A camera lift on an inspection robot is raised by a spur gear pair in a closed, greased case. This is the driving gear.

- Mate: a sector cut from a 62-tooth gear, module 2, 20° pressure angle, 16 mm wide, hardened. The axes are 86 mm apart.
- Shaft: a hexagon 21.96 mm across the flats and 16 mm long, between a shoulder and a circlip.
- Torque on this gear: 40 N m rated, 89 N m at peak, in both directions, at under 5 rev/min.
- The pair must never jam when the aluminium case and the steel gears expand differently.
- It must come off the shaft for repair.
- Need: 100 a year.

The centre distance settles the tooth count: 86 x 2 / 2 - 62 = 24 teeth, on a 48 mm pitch circle.

At 40 N m the tooth force is 1.67 kN. The flanks then see about 820 MPa of contact pressure, too much for a plain tempered steel over a long life. I take 16MnCr5, hobbed, case-hardened and ground. The core stays tough for the 89 N m peak, where 3.7 kN bends the tooth root to about 340 MPa.

A hexagon 22 mm across the flats is broached before hardening. It carries the torque without a key and lets the gear be drawn off once the circlip is out and heat has softened the retaining compound. Between its corners and the tooth roots 8.8 mm of steel remain, so the bore doesn't weaken the teeth.

The teeth are 0.1 mm thinner than nominal, which gives the pair room for expansion. The gear is a plain 16 mm wide disc, with no hub, because the shoulder and the clip already place it.

CAD program (FreeCAD, mm):

```python
"""Lift pinion."""

import math
import FreeCAD as App
import Part
from FreeCAD import Vector


def polar(r, angle):
    return Vector(r * math.cos(math.radians(angle)), r * math.sin(math.radians(angle)), 0)


def ring(pcd, count):
    return [polar(pcd / 2, 360 * k / count) for k in range(count)]


MODULE = 2
PINION_TEETH = 24
BACKLASH = 0.1
PRESSURE_ANGLE = 20
GEAR_W = 16
HEX_AF = 22


def polygon(points):
    return Part.Face(Part.makePolygon(points + [points[0]]))


def pad(shape, a, b):
    """Extrudes a face from level a to level b."""
    return shape.translated(Vector(0, 0, a)).extrude(Vector(0, 0, b - a))


def spline(points):
    curve = Part.BSplineCurve()
    curve.interpolate(points)
    return curve.toShape()


def gear_outline(teeth, module=MODULE):
    """Involute teeth, with a tooth on +X."""
    pitch, size = module * teeth / 2, module / MODULE
    base, tip, root = pitch * math.cos(math.radians(PRESSURE_ANGLE)), pitch + module, pitch - 1.25 * module

    def involute(r):
        t = math.acos(min(base / r, 1))
        return math.degrees(math.tan(t) - t)

    def half(r):
        return 90 / teeth - math.degrees(BACKLASH * size / 2 / pitch) + involute(pitch) - involute(r)

    radii = [root + 0.9 * size + (tip - root - 0.9 * size) * k / 4 for k in range(5)]
    foot, heel = (half(radii[0]) + math.degrees(run * size / root) for run in (0.55, 0.16))
    edges = []
    for k in range(teeth):
        at = 360 * k / teeth
        flanks = [
            spline([polar(root, at + side * foot), polar(root + 0.3 * size, at + side * heel)]
                   + [polar(r, at + side * half(r)) for r in radii])
            for side in (-1, 1)
        ]
        crest = Part.Arc(polar(tip, at - half(tip)), polar(tip, at), polar(tip, at + half(tip))).toShape()
        gap = Part.Arc(polar(root, at + foot), polar(root, at + 180 / teeth), polar(root, at + 360 / teeth - foot)).toShape()
        edges += [flanks[0], crest, flanks[1], gap]
    return Part.Face(Part.Wire(edges))


def broached_gear(outline, wide):
    return pad(outline, 0, wide).cut(pad(hexagon(HEX_AF), 0, wide))


def hexagon(flats):
    return polygon(ring(flats / math.cos(math.radians(30)), 6))


pinion = broached_gear(gear_outline(PINION_TEETH), GEAR_W)

result = pinion
Part.show(result)
```
